This is the left upright of a small top-hung window sash, 341 mm high, which hangs in the weather on a friction hinge. Sizes in mm: down from the sash's top, out from its room face, in from its outer edge.
- Rails above and below: each end has two 16 wide slots, 7 to 23 out (48 deep) and 38 to 54 out (30 deep). An 8 x 40 dowel, driven from the weather side, pins each corner, 12 in and 12 from the sash's top or bottom.
- Glass: 33 to 57 out, edge 36 in, with 3 of tape behind it and 6 of block beside it. The clear opening starts 48 in.
- Hinge arm, flat on the outer edge: 3.5 x 25 screws through 2.5 of steel, 44 out, at 50, 140 and 185 down. Rivet tails 5.2 across stand 1 proud at 5 down, 17 out and at 110 down, 33 out.
- Clips on the weather face: two for the aluminium cladding, each held by a 3 x 25 screw through 2 of plastic, 15 in, at 70.5 and 270.5 down; one for the glass, held by a 4 x 35 screw through 4 of aluminium, 18 in, at 170.5 down.
- The hinge carries 105 N of wind and 55 N of weight.
- 5,000 a year.

Pine suits a short, lightly loaded member that has to hold wood screws and glue. It is sawn from planed stock, routed in three set-ups and painted.

The section is 48 mm wide and 63 mm deep. A rebate 18 mm deep, starting 30 mm out, takes tape, glass and blocks. Both ends carry two fingers 15.8 mm thick, which leaves 0.1 mm of glue on each face in the rails' slots. The dowel hole crosses the outer finger, so the corner stays locked even if the glue lets go.

The hinge arm must lie flat, so two recesses, 6 mm across and 2 mm deep, swallow the rivet tails. The arm screws' pilot holes are 23 mm deep and stop 7 mm short of the glass rebate. Those in the weather face are 24 mm deep for the cladding clips and 32 mm for the glass clip. A half-round groove 3 mm deep runs along the outer edge, and both room-side edges are rounded to 2 mm so that paint covers them.

CAD program (FreeCAD, mm):

```python
"""Left stile, mirrored from the right one.

It lies along X, with mid-length at X = 0 and its top toward -X (the right one's is toward +X).
Y runs outward, with the room face at Y = 45; Z runs inward from the outer edge at Z = 0.
"""

import FreeCAD as App
import Part
from FreeCAD import Vector

HEIGHT = 2030
TIMBER = 108
FACE, TRANSOM, SASH, ARRIS = 45, 60, 48, 2
UPPER_Z = 1600
GLASS_STOP = 75
SASH_Y = 45
VENT_REBATE = 23
GLASS_REBATE = 18
SASH_GAP = 15
LAP = VENT_REBATE - SASH_GAP
VENT_H = HEIGHT - FACE - UPPER_Z - TRANSOM
SASH_H = VENT_H + 2 * LAP
FINGER = 16
SASH_FINGERS = (52, 83)
GLUE = 0.1
DOWEL_D, DOWEL_L, DOWEL_IN = 8, 40, 12
CAPILLARY_Y, CAPILLARY_R = 101, 3
PILOT, PILOT_DEEP, CLIP_PILOT, CLIP_PILOT_DEEP = 2.3, 23, 2, 24
LARGE_PILOT = 2.8
GLAZING_PILOT_DEEP = 32
RECESS_D, RECESS_DEEP = 6, 2  # room for the hinges' rivet tails
GLAZING = (30, 39)
CLIP_IN = 15


def spaced(count, pitch, middle=0):
    return [middle + pitch * (k - (count - 1) / 2) for k in range(count)]


STILE_CLIPS = spaced(2, 200)
PIVOT_Y = 62
PIVOT_IN = 5
KNEE = (105, 16)
SASH_ARM_SCREWS = [(45, 27), (135, 27), (180, 27)]


def block(x, y, z):
    """What lies between these limits."""
    size = [abs(b - a) for a, b in (x, y, z)]
    return Part.makeBox(*size, Vector(min(x), min(y), min(z)))


def drillings(points, direction, d, deep):
    return [Part.makeCylinder(d / 2, deep, point, direction) for point in points]


def comb_fingers(fingers, front, stop, face, rebate):
    """The cuts that leave its fingers, with the shoulder stepped into the mate's rebate."""
    a, b = fingers
    return [(front, a + GLUE, face), (a + FINGER - GLUE, stop, face), (stop, b + GLUE, face - rebate), (b + FINGER - GLUE, TIMBER, face - rebate)]


STILE_END = comb_fingers(SASH_FINGERS, SASH_Y, GLASS_STOP, SASH, GLASS_REBATE)
STILE_PILOTS, STILE_RECESSES = ([Vector(SASH_H / 2 - PIVOT_IN - x, PIVOT_Y + y, 0) for x, y in holes] for holes in (SASH_ARM_SCREWS, [(0, 0), KNEE]))
STILE_GLAZING = [(0, SASH - GLAZING[0])]


def sash_member(length, joint, clips, glazing):
    """A rebated length with its dowelled end joints and the pilots of its cladding and glazing clips."""
    ends = spaced(2, length)
    member = block(ends, (SASH_Y, TIMBER), (0, SASH))
    arrises = [
        e for e in member.Edges
        if e.BoundBox.XLength > length / 2 and e.BoundBox.Center.y < SASH_Y + 1
    ]
    member = member.makeFillet(ARRIS, arrises)
    member = member.cut(block(ends, (GLASS_STOP, TIMBER), (SASH - GLASS_REBATE, SASH)))
    for end, way in zip(ends, (1, -1)):
        for y0, y1, deep in joint:
            member = member.cut(block((end, end + way * deep), (y0, y1), (0, SASH)))

    inward = Vector(0, -1, 0)
    dowels = [Vector(x, TIMBER, DOWEL_IN) for x in (ends[0] + DOWEL_IN, ends[1] - DOWEL_IN)]
    holes = drillings(dowels, inward, DOWEL_D, DOWEL_L)
    holes += drillings([Vector(x, TIMBER, CLIP_IN) for x in clips], inward, CLIP_PILOT, CLIP_PILOT_DEEP)
    holes += drillings([Vector(x, TIMBER, z) for x, z in glazing], inward, LARGE_PILOT, GLAZING_PILOT_DEEP)
    holes += drillings([Vector(ends[1], CAPILLARY_Y, 0)], Vector(-1, 0, 0), 2 * CAPILLARY_R, length)
    for hole in holes:
        member = member.cut(hole)
    return member


def make_right_stile():
    stile = sash_member(SASH_H, STILE_END, STILE_CLIPS, STILE_GLAZING)
    up = Vector(0, 0, 1)
    holes = drillings(STILE_PILOTS, up, PILOT, PILOT_DEEP)
    holes += drillings(STILE_RECESSES, up, RECESS_D, RECESS_DEEP)
    for hole in holes:
        stile = stile.cut(hole)
    return stile.removeSplitter()


result = make_right_stile().mirror(Vector(0, 0, 0), Vector(1, 0, 0))
Part.show(result)
```
